We need a movable nut that hangs an air bar from a machine bracket. Two go in each bar, 6,000 a year.

It runs in an aluminium T-slot, entered from the end. Measured inward from the rail's outer face, the lips are 1.6 mm thick with a 6.4 mm mouth. Behind them the slot is 13.4 mm wide and reaches 6.3 mm deep, with 0.4 mm corner radii.

An M4 x 6 screw comes from outside through a 1 mm washer, or the customer's bracket, lying on the outer face. Tightening it must lock the nut anywhere along the rail; slackened, it must slide freely and not spin. The worst pull is 50 N, straight out of the slot. Keep the bending stress in the lips below 20 MPa.

The T shape is the same all along, so it is sawn from an extruded 6061-T6 profile, then drilled and tapped M4 right through.

The head is 13.0 mm wide and the neck 6.0 mm, which leaves 0.2 mm each side in slot and mouth. The slot's walls stop it spinning. The neck rises only 1.2 mm between the 1.6 mm lips and stays 0.4 mm below the outer face. The screw therefore clamps the lips between head and washer, and never pulls the washer down on the nut.

Total height is 5.6 mm, which leaves 0.3 mm over the slot floor. The screw engages 6 - 1 - 0.4 = 4.6 mm, more than one diameter.

A length of 20 mm spreads the pull. Each lip sees 25 N x 3.5 mm / (20 x 1.6² / 6) = 10 MPa, half the limit.

CAD program (OpenSCAD, mm):

```openscad
// Slider. Its M4 screw squeezes the rail's lips between it and the washer, or the user's bracket.
// y = 0 is the neck's top, 0.4 mm inside the rail's outer face, and +y points out of the slot.
// WIDTH (the rail's outer face), SLOT_LIP_Y and SLIDER_TOP count from the bar's opposite face.

$fn = 96;

WIDTH = 62;
PLAY = 0.2;
SLOT_LIP_Y = 60.4;
SLOT_W = 13.4;
SLOT_MOUTH = 6.4;
SLIDER_L = 20;
SLIDER_H = 5.6;
SLIDER_TOP = WIDTH - 2 * PLAY;
eps = 0.01;

// A rectangle given by its four sides.
module span(u0, u1, v0, v1, radius = 0) {
    offset(r = radius)
        offset(delta = -radius)
            translate([u0, v0])
                square([u1 - u0, v1 - v0]);
}

module slider_section() {
    span(-SLIDER_H, SLOT_LIP_Y - SLIDER_TOP, PLAY - SLOT_W / 2, SLOT_W / 2 - PLAY, 0.5);
    span(-SLIDER_H, 0, PLAY - SLOT_MOUTH / 2, SLOT_MOUTH / 2 - PLAY, 0.4);
}

module slider() {
    difference() {
        rotate([90, 0, 90])
            linear_extrude(height = SLIDER_L, center = true)
                slider_section();
        rotate([90, 0, 0])
            translate([0, 0, -eps])
                cylinder(r = 2, h = SLIDER_H + 2 * eps);
    }
}

slider();
```
